This is the low tub that ties together the wheels, battery and bumper of a 130 kg patrol robot. Datum: floor under the drive axle; x forward, y left, z up, in mm.

- Wheel axles: 24 shanks at x 0, z 215, collars seated at y ±240. An M8 torque screw sits at x −45. Shock: 1.9 kN, 58 outside.
- Frame: posts of 30 square steel tube, 1.5 thick, are welded inside the side walls at x 60 and −245 and rise to the upper frame. Round each axle an 8 thick steel bracket, 110 long and 90 high, is welded to the wall's inside and to the front post.
- Battery: 330 wide, z 116–254, enters from behind at x −262. Its cover's M5 screws: y ±182, z 131, 186, 241.
- Battery strap: M6 studs at x −100, y ±184.
- Electronics, 116 × 338 about x 76, enter from below on a plate that hangs 10 under the floor, drain plugs included. M5 screws: x 6 and 146, y ±60 and ±181.
- Bumper: M8 at x 160, y ±131 and ±209, z 143; cable at y −70, z 130.
- Side guards: M5 at x 125, z 130 and 225.
- Nose seals need backing at y ±240, up to x 245.
- Caster beam: joins at z 272.

Keep 90 ground clearance. Splashed; 100 a year.

Frame members must be welded to this tub and wheel shock goes through it, so it is S235 steel, 2 mm thick, laser-cut and folded up on four sides. Reliefs free the bends at the corners, which are then welded shut against splash.

The shock bends each side by 1.9 kN × 58 mm = 110 N m. That is far too much for 2 mm of sheet, so the 8 mm bracket inside the wall carries it. Level with the axle, 110 − 24 − 8 = 78 mm of the bracket is left beside its two holes: 78 × 8² / 6 = 832 mm³, so about 132 MPa against a yield of 235. The same width of wall alone would see 16 times as much. Below the bracket the wall is bare sheet again, so the front post must take the moment on to the upper frame: its tube has (30⁴ − 27⁴) / (6 × 30) = 1548 mm³, so about 71 MPa.

The floor lies at 104 mm. The electronics' plate and its drain plugs hang 10 mm lower, at 94 mm, still above the 90 mm asked. The side walls stand 480 mm apart outside, where the axle collars seat, and reach up to the caster beam at 272 mm. Ahead of the front wall they run on as tapered cheeks to x 245, which gives the nose seals their backing without extra pieces.

The rear opening is 336 × 142 mm: 3 mm of play on each side of the battery, 3 mm above it and 1 mm below. The floor opening is 122 × 344 mm: 3 mm of play on each side of the electronics. Axle holes are 24.5 mm, so the shank passes freely and the collar bears on the wall. The tub is painted against rust, but not under the collars, where paint would creep and slacken the axle nut. The M5 places get 6.4 mm holes for press-in nuts, because 2 mm of sheet holds too few threads. Long edges are broken by 0.25 mm.

The model, in CadQuery:

```python
"""Tray."""

import math

import cadquery as cq

CLEAR = {3: 3.4, 4: 4.5, 5: 5.5, 6: 6.6, 8: 9, 10: 11}
CLINCH_HOLE = {4: 5.4, 5: 6.4}
EDGE_BREAK, EDGE_RUN = 0.25, 5  # large outer sheet pieces have every edge brushed; shorter runs and covered holes are drawn square
AXLE_Z = 215
TRAY_T, TRAY_Y = 2, 240
TRAY_BACK, TRAY_FRONT = -262, 160
TRAY_Z, TRAY_TOP, TRAY_LIP = 104, 272, 200
FLOOR_Z = TRAY_Z + TRAY_T
TORQUE_ARM = 45
CHEEK = [(TRAY_FRONT, 160), (222, 160), (245, 197), (245, 216), (190, TRAY_TOP)]  # the tray's sides run on into the nose, and back its seals
GUARD_SCREWS = [(125, 130), (125, 225)]
BUMPER_Z = 143
ARM_Y = 170
GROMMET_Y, GROMMET_Z, GROMMET_HOLE = -70, 130, 8
ARM_BOLT_PITCH = 78
AXLE_SEAT = 24
BAY = (336, 142)
BAY_Z = 186
BAY_SCREW_PITCH = (364, 55)
STRAP_X = -100
STRAP_BOLT_Y = 184
HEAT_PLATE_X = 76
WELL = (122, 344)
HEAT_PLATE_HOLES = [(140, 362), (140, 120)]
SIDES = (-1, 1)  # right, left

BUMPER_BOLTS = [(s * ARM_Y + k * ARM_BOLT_PITCH / 2, BUMPER_Z) for s in SIDES for k in SIDES]
STRAP_STUDS = [(STRAP_X, s * STRAP_BOLT_Y) for s in SIDES]


def folded(plane, start, end, start_top, end_top):
    """The section of a bent sheet: a floor with a wall turned up at each end."""
    t, r = TRAY_T, 2 * TRAY_T  # inside and outside bend radius
    return (
        plane.moveTo(start, start_top)
        .lineTo(start, TRAY_Z + r)
        .tangentArcPoint((r, -r))
        .lineTo(end - r, TRAY_Z)
        .tangentArcPoint((r, r))
        .lineTo(end, end_top)
        .lineTo(end - t, end_top)
        .lineTo(end - t, TRAY_Z + r)
        .tangentArcPoint((-t, -t))
        .lineTo(start + r, FLOOR_Z)
        .tangentArcPoint((-t, t))
        .lineTo(start + t, start_top)
        .close()
    )


def tray_blank():
    """Its four corners are welded shut, with their bend reliefs; the beads are left off"""
    relief = 2 * TRAY_T + 1
    tray = folded(
        cq.Workplane("YZ", origin=(TRAY_BACK + relief, 0, 0)), -TRAY_Y, TRAY_Y, TRAY_TOP, TRAY_TOP
    ).extrude(TRAY_FRONT - TRAY_BACK - 2 * relief)
    ends = folded(cq.Workplane("XZ"), TRAY_BACK, TRAY_FRONT, TRAY_TOP, TRAY_LIP)
    tray = tray.union(ends.extrude(TRAY_Y - relief, both=True))

    foot = TRAY_Z + 2 * TRAY_T  # above the bends the walls close the corners
    for s in SIDES:
        wall = (
            cq.Workplane("XZ", origin=(0, s * (TRAY_Y - TRAY_T / 2), 0))
            .polyline([(TRAY_BACK, foot), (TRAY_FRONT, foot), *CHEEK, (TRAY_BACK, TRAY_TOP)])
            .close()
            .extrude(TRAY_T / 2, both=True)
        )
        tray = tray.union(wall)
    for x, top in ((TRAY_BACK + TRAY_T / 2, TRAY_TOP), (TRAY_FRONT - TRAY_T / 2, TRAY_LIP)):
        wall = cq.Workplane(origin=(x, 0, foot)).box(
            TRAY_T, 2 * (TRAY_Y - TRAY_T - 0.8), top - foot, centered=(True, True, False)
        )
        tray = tray.union(wall)

    # through both sides
    for d, points in (
        (AXLE_SEAT + 0.5, [(0, AXLE_Z)]),
        (CLEAR[8], [(-TORQUE_ARM, AXLE_Z)]),
        (CLINCH_HOLE[5], GUARD_SCREWS),
    ):
        tray = tray.cut(cq.Workplane("XZ").pushPoints(points).circle(d / 2).extrude(TRAY_Y + 1, both=True))

    # front
    for d, points in ((CLEAR[8], BUMPER_BOLTS), (GROMMET_HOLE, [(GROMMET_Y, GROMMET_Z)])):
        front = cq.Workplane("YZ", origin=(TRAY_FRONT - TRAY_T, 0, 0))
        tray = tray.cut(front.pushPoints(points).circle(d / 2).extrude(TRAY_T))

    # back
    bay = cq.Workplane("YZ", origin=(TRAY_BACK, 0, BAY_Z))
    tray = tray.cut(bay.rect(*BAY).extrude(TRAY_T).edges("|X").fillet(2))
    tray = tray.cut(bay.rarray(*BAY_SCREW_PITCH, 2, 3).circle(CLINCH_HOLE[5] / 2).extrude(TRAY_T))

    # floor
    well = cq.Workplane("XY", origin=(HEAT_PLATE_X, 0, TRAY_Z))
    tray = tray.cut(well.rect(*WELL).extrude(TRAY_T).edges("|Z").fillet(2))
    for pitch in HEAT_PLATE_HOLES:
        tray = tray.cut(well.rarray(*pitch, 2, 2).circle(CLINCH_HOLE[5] / 2).extrude(TRAY_T))
    straps = cq.Workplane("XY", origin=(0, 0, TRAY_Z)).pushPoints(STRAP_STUDS)
    return tray.cut(straps.circle(6 / 2).extrude(TRAY_T))


blank = tray_blank()


def brushed(edge):
    """Whether this is a long, open edge where two faces meet at an angle."""
    if edge.Length() <= EDGE_RUN or edge.IsClosed():
        return False
    middle = edge.positionAt(0.5)
    a, b = (face.normalAt(middle) for face in edge.ancestors(blank.val(), "Face").Faces())
    return a.getAngle(b) > math.radians(30)


result = blank.edges().filter(brushed).chamfer(EDGE_BREAK)
```
